- Fills the joint between a drone's body, whose face is at x = 148 mm from the centre line, and its removable left wing, whose face is at x = 150. y runs aft from the nose, z up from the wing's chord plane.
- Outline: the wing's root section, y = 273 to 501.
- Spars pass through at (y, z): 10 diameter at (315, 4), 8 at (405, 4.5). In a hard turn the larger presses on its hole with 121 N.
- Body: 2 mm dowels at (302, 1) and (440, 3).
- Holds three round sockets, 4.6 diameter, at y = 327, 333.5 and 340, z = 2, and three flat ones, 9.4 × 4, at (328.25, 9), (338.75, 9) and (377, 4). All mouths at x = 154.
- The wing has M3 threads at x = 155, y = 298 and 430, their tops at z = 6.5. Button-head screws, their heads 1.65 high, come from above, and their heads must not stand out of the wing's surface; each holds 14 N spanwise.
- The wing's face has openings for what reaches into it: 23.8 × 15.4 (y × z) round (333.5, 5.4), 13.6 × 8.2 round (377, 4), and above each thread one 11.6 wide, out to x = 160.8.
- Outdoors, dry; 100 a year.

The two faces leave 2 mm, so the base is a flat slab with the wing's outline. PETG suits it because it is tougher than the light shell beside it and prints cleanly at this size.

It lies on its glue face, so everything that stands out toward the wing grows straight up without support. Two bosses rise 4 mm to bring the sockets' mouths to x = 154. Two tabs, 11 mm wide, reach over the wing's threads. They follow the wing's upper surface and keep 2.2 mm under each recessed screw head. At 14 N a screw, the 26 mm² beside the rear hole see about 0.5 MPa of plain pull across the layers. The wing pulls at the tab's underside, 1.9 mm below the middle of that section, and this bending brings the peak to about 1.8 MPa, which PETG bears across its layers too.

The spar holes have 0.15 mm of play a side and a 0.4 mm chamfer on both faces, since the spars are pushed through by hand. That leaves 1.2 mm of straight hole: 121 N on 10 × 1.2 mm is 10 MPa, which PETG bears.

The part in build123d (millimetres):

```python
"""Pod root plate left."""

import math
from bisect import bisect
from functools import cache
from build123d import *

EDGE = 0.8
PLAY = 0.15
GLUE = 0.1
M3_CLEAR = 3.4
M3_HEAD = 6.5
LEAD_IN = 0.4
DOWEL = (2, 6)
DOWEL_HOLE = 2.1
ROOT_X = 150
TIP_X = 579
ROOT_LE, ROOT_TE, TIP_LE, TIP_TE = 273, 501, 301, 459
WING_FOIL = {1: (0.16, 0.29, 0.14, 0.17), -1: (-0.096, -0.04, -0.042, -0.047)}  # Eppler 205, shape weights above and below
PLATE = 2  # each root plate
WING_SCREWS, WING_SCREW_X, TAB_W = (298, 430), 155, 11
TAB_Z = 6.5
TAB_SEAT = 8.7
MAIN_SPAR = (315, 4, 10, 800)
REAR_SPAR = (405, 4.5, 8, 600)
TIP_DOWELS = ((317, 2.5), (398, 3))
WAYS = (333.5, 377)
WAY_Z = 4
SOCKET_X, ROOT_BOSSES = ROOT_X + 4, ((WAYS[0], 5.4, 23.2, 14.8), (WAYS[1], WAY_Z, 13, 7.6))  # mouths of the sockets in the pod's root plate; their bosses: y, z, length, height
PHASE_SOCKETS = [(WAYS[0] + 6.5 * i, 2) for i in (-1, 0, 1)]  # y, z
SERVO_SOCKETS = {"tilt": (WAYS[0] + 5.25, 9), "aileron": (WAYS[1], WAY_Z), "light": (WAYS[0] - 5.25, 9)}  # y, z
SEAMS = (181, 293, 368, 491)
POD_END = 615
NOSE_Z, TUBE_Z = -20, -13  # heights of the camera and of the tail tube
FRONT_OUTLINE = [(0, -2), (9, 0), (23, 12), (38, 36), (55, 78), (66, 132), (76, 184), (91, 231), (108, 255), (128, 268), (ROOT_X, ROOT_LE), (175, 274.6), (210, 276.9)]
REAR_OUTLINE = [(0, 629), (6, 625), (12, POD_END), (22, 594), (36, 571), (53, 549), (74, 530), (100, 515), (126, 505), (ROOT_X, ROOT_TE), (175, 498.6), (210, 495.1)]
CROWN = [(-2, NOSE_Z), (14, 1), (44, 17), (78, 28), (160, 43), (260, 50), (360, 46), (440, 36), (520, 20), (POD_END, TUBE_Z + 12)]  # y, z
KEEL = [(-2, NOSE_Z), (14, -40), (44, -55), (78, -64), (160, -74), (260, -77), (360, -74), (440, -66), (520, -50), (POD_END, TUBE_Z - 12)]  # y, z
FULLNESS = {1: (2, 3.4), -1: (2.6, 3.6)}  # how back and belly fall away to the wing root
ROUNDING = (110, 30)  # the lengths over which they round off toward the front and the rear outline
KEEL_BAND = 7
FORMER_DOWELS = {SEAMS[1]: ((28, 38), (120, 2)), SEAMS[3]: ((25, -35), (85, 0))}  # x, z
KEEL_DOWELS, PLATE_DOWELS = ((130, -1), (303, 1), (420, -1)), ((302, 1), (440, 3))  # across the centre seam: y, back or belly; in the root plates: y, z
BULLET = (3.5, 4.6)
SHROUD = (4, 9.4, 18)
TAIL_SEAM = 258
TAIL_DOWELS = (933.5, 955)  # between panel and tip
SUB = Mode.SUBTRACT
SIDES = (1, -1)


def curve(xs, ys):
    """The natural cubic spline through a table."""
    n, h = len(xs), [b - a for a, b in zip(xs, xs[1:])]
    c, d, m = [0.0] * n, [0.0] * n, [0.0] * n
    for i in range(1, n - 1):
        pivot = 2 * (h[i - 1] + h[i]) - h[i - 1] * c[i - 1]
        c[i] = h[i] / pivot
        d[i] = (6 * ((ys[i + 1] - ys[i]) / h[i] - (ys[i] - ys[i - 1]) / h[i - 1]) - h[i - 1] * d[i - 1]) / pivot
    for i in range(n - 2, 0, -1):
        m[i] = d[i] - c[i] * m[i + 1]

    def value(x):
        i = min(max(bisect(xs, x) - 1, 0), n - 2)
        b = (x - xs[i]) / h[i]
        a = 1 - b
        return a * ys[i] + b * ys[i + 1] + ((a**3 - a) * m[i] + (b**3 - b) * m[i + 1]) * h[i] ** 2 / 6

    return value


def solve(f, lo, hi):
    """Where f changes its sign between lo and hi."""
    rising = f(hi) > f(lo)
    for _ in range(48):
        mid = (lo + hi) / 2
        lo, hi = (lo, mid) if (f(mid) > 0) == rising else (mid, hi)
    return (lo + hi) / 2


def steps(a, b, n):
    return [a + (b - a) * k / n for k in range(n + 1)]


def outline(points):
    """y over x along a half outline that is square to the centre line."""
    both = [(-x, y) for x, y in points[:0:-1]] + points
    run = [0.0]
    for a, b in zip(both, both[1:]):
        run.append(run[-1] + math.dist(a, b))
    x_of, y_of = (curve(run, values) for values in zip(*both))
    return cache(lambda x: y_of(solve(lambda t: x_of(t) - abs(x), run[len(points) - 1], run[-1])))


pod_front, pod_rear = outline(FRONT_OUTLINE), outline(REAR_OUTLINE)
PROFILE = {side: curve([math.sqrt(y - rows[0][0]) for y, _ in rows], [z for _, z in rows]) for side, rows in ((1, CROWN), (-1, KEEL))}


def weigh(weights, f):
    return sum(w * math.comb(3, i) * f**i * (1 - f) ** (3 - i) for i, w in enumerate(weights))


def foil(weights, f):
    """Height of an aerofoil of chord 1 at the fraction f of its chord."""
    return math.sqrt(f) * (1 - f) * weigh(weights, f)


def pod_z(x, y, side):
    """The pod's back (1) or belly (-1): crown or keel blended into the wing's root section, and rounded off toward the outline."""
    chord, (front, rear) = ROOT_TE - ROOT_LE, ROUNDING
    fore, aft = max(ROOT_LE - y, 0) / (ROOT_LE - CROWN[0][0]), max(y - ROOT_TE, 0) / (POD_END - ROOT_TE)
    mid = NOSE_Z * fore**1.6 + TUBE_Z * aft**1.6
    taper = 1 - 0.5 * math.sin(aft * math.pi / 2) ** 2  # the sharp trailing edge turns into a round cone

    def rounded(at):
        ahead, behind = max(y - pod_front(at), 0), max(pod_rear(at) - y, 0)
        return math.sqrt(ahead / (ahead + front)) * (behind / (behind + rear)) ** taper

    f = (y - ROOT_LE) / chord
    on = min(max(f, 0), 1)
    f = on + 0.06 * math.tanh((f - on) / 0.06)
    wing = weigh(WING_FOIL[side], f) * math.sqrt(f + front / chord) * ((1 - f) * chord + rear)
    body = (PROFILE[side](math.sqrt(y - CROWN[0][0])) - mid - side * on * EDGE / 2) / rounded(0)
    power, fall = FULLNESS[side]
    swell = max(1 - abs(x / ROOT_X) ** power, 0) ** fall
    return mid + rounded(x) * (wing + (body - wing) * swell) + side * on * EDGE / 2


def foil_cut(weights, shape, x):
    """Points on a wing's section at x; shape gives leading edge, trailing edge, rise and a factor on the thickness."""
    def point(u, side, shift=0.0):
        le, te, rise, thick = shape(x + shift)
        return Vector(x + shift, le + (te - le) * u * u, rise + thick * (te - le) * foil(weights[side], u * u) + side * u * u * EDGE / 2)
    return point


def inside(point, u, side, wall):
    """The point of a section's plane that lies wall under the skin."""
    if not wall:
        return point(u, side)
    e, run = 1e-3, point(1, 1) - point(0, 1)
    along = point(min(u + e, 1), side) - point(max(u - e, 0), side)
    normal = along.cross(point(u, side, 0.01) - point(u, side)).normalized()
    flat = Vector(run.X, run.Y, 0).normalized()
    inward = (flat * along.Z - Vector(0, 0, along.dot(flat))).normalized() * side
    return point(u, side) + inward * wall / abs(inward.dot(normal))


def spline(points, closed=False):
    return Edge.make_spline(points, periodic=closed, parameters=[float(k) for k in range(len(points) + closed)])


def section(point, wall=0.0, n=14):
    """The outline of a skin, or of the room inside it, which ends where it gets narrower than EDGE."""
    room = lambda u: inside(point, u, 1, wall).Z - inside(point, u, -1, wall).Z - EDGE
    lo = solve(room, 0.002, 0.5) if wall and room(0.002) < 0 else 0.002 if wall else 0
    hi = solve(room, 0.5, 1) if wall and room(1) < 0 else 1
    top, low = ([inside(point, u, side, wall) for u in steps(lo, hi, n)] for side in SIDES)
    if (top[0] - low[0]).length < EDGE * 0.4:
        return Wire([spline(top[:0:-1] + low), Edge.make_line(low[-1], top[-1])])
    return Wire([spline(top[::-1]), Edge.make_line(top[0], low[0]), spline(low), Edge.make_line(low[-1], top[-1])])


def wing_shape(x):
    t = (x - ROOT_X) / (TIP_X - ROOT_X)
    return ROOT_LE + (TIP_LE - ROOT_LE) * t, ROOT_TE + (TIP_TE - ROOT_TE) * t, 0, 1


def wing_skin(x0, x1, wall=0.0):
    return Solid.make_loft([section(foil_cut(WING_FOIL, wing_shape, x), wall) for x in (x0, x1)], ruled=True)


def block(x, y, z):
    """A box between two limits on each axis."""
    return Solid.make_box(*(abs(b - a) for a, b in (x, y, z)), Plane((min(x), min(y), min(z))))


def about(middle, size):
    return middle - size / 2, middle + size / 2


def grown(limits, by):
    return limits[0] - by, limits[1] + by


def rod(a, b, d):
    return Solid.make_cylinder(d / 2, (Vector(b) - Vector(a)).length, Plane(a, z_dir=Vector(b) - Vector(a)))


def peg(d, z, x=0.0, y=0.0):
    return rod((x, y, z[0]), (x, y, z[1]), d)


def mouth(at, into, d):
    """The lead-in chamfer of a hole."""
    return Solid.make_cone(d / 2 + LEAD_IN + 0.2, d / 2 - 0.2, LEAD_IN + 0.4, Plane(Vector(at) - Vector(into).normalized() * 0.2, z_dir=into))


def facing(origin, x_dir, z_dir):
    return Plane(origin, x_dir=x_dir, z_dir=z_dir).location


def along_span(place, x):
    """A frame at x on the spanwise line through place's y and z, with Z along it."""
    return facing((x, place[0], place[1]), (0, 1, 0), (1, 0, 0))


def dowel_holes(*joints):
    return [place * peg(DOWEL_HOLE, about(0, DOWEL[1] + 1)) for joint in joints for place in DOWELS[joint]]


DOWELS = {  # the middle of each on the left side, Z along it
    **{y: [facing((x, y, z), (1, 0, 0), (0, 1, 0)) for x, z in places] for y, places in FORMER_DOWELS.items()},
    "keel": [along_span((y, pod_z(0, y, side) - side * (KEEL_BAND - 3)), 0) for y, side in KEEL_DOWELS],
    "plate": [along_span(place, ROOT_X - PLAY - DOWEL[1] / 2) for place in PLATE_DOWELS],
    "tip": [along_span(place, TIP_X) for place in TIP_DOWELS],
    "tail": [along_span((y, 0), TAIL_SEAM) for y in TAIL_DOWELS],
}


def spar_hole(spar, x, grow=0.0):
    y, z, d, _ = spar
    return rod((x[0], y, z), (x[1], y, z), d + 2 * (PLAY + grow))


def root_bosses(x, grow=0.0):
    """The bosses that hold a wing's sockets, or, grown, their way through a wall."""
    with BuildPart() as bosses:
        with BuildSketch(Plane.YZ.offset(x[0])):
            for y, z, length, height in ROOT_BOSSES:
                with Locations((y, z)):
                    RectangleRounded(length + 2 * grow, height + 2 * grow, 1.5 + grow)
        extrude(amount=x[1] - x[0])
    return bosses.part


def tab(y, grow, z):
    """The outline of a wing screw's tab."""
    with BuildPart() as lug:
        with BuildSketch(Plane.XY.offset(z[0])):
            with Locations((WING_SCREW_X, y)):
                Circle(TAB_W / 2 + grow)
                Rectangle(WING_SCREW_X - ROOT_X + PLATE / 2, TAB_W + 2 * grow, align=(Align.MAX, Align.CENTER))
        extrude(amount=z[1] - z[0])
    return lug.part


def root_plate(x, entries):
    """The spars' holes have a lead-in on the inner face, and with two entries on the outer one too."""
    with BuildPart() as plate:
        add(wing_skin(*x))
        add([spar_hole(MAIN_SPAR, grown(x, 1)), spar_hole(REAR_SPAR, grown(x, 1))], mode=SUB)
        add([mouth((face, y, z), (way, 0, 0), d + 2 * PLAY) for y, z, d, _ in (MAIN_SPAR, REAR_SPAR) for face, way in zip(x[:entries], SIDES)], mode=SUB)
    return plate.part


@cache
def make_pod_plate_left():
    with BuildPart() as plate:
        add(root_plate((ROOT_X - PLATE, ROOT_X), 2))
        add(root_bosses((ROOT_X - 1, SOCKET_X)))
        add([along_span(place, ROOT_X) * peg(BULLET[1] + GLUE, (-5, 5)) for place in PHASE_SOCKETS], mode=SUB)
        add([along_span(place, ROOT_X) * block(about(0, SHROUD[1] + GLUE), about(0, SHROUD[0] + GLUE), (-5, 5)) for place in SERVO_SOCKETS.values()], mode=SUB)
        add(dowel_holes("plate"), mode=SUB)
        for y in WING_SCREWS:
            add(tab(y, 0, (TAB_Z, 20)) & wing_skin(ROOT_X - 1, ROOT_X + 15, 0.05))
            add([peg(M3_CLEAR, (0, 20), WING_SCREW_X, y), peg(M3_HEAD, (TAB_SEAT, 20), WING_SCREW_X, y)], mode=SUB)
    return plate.part


result = make_pod_plate_left()
```
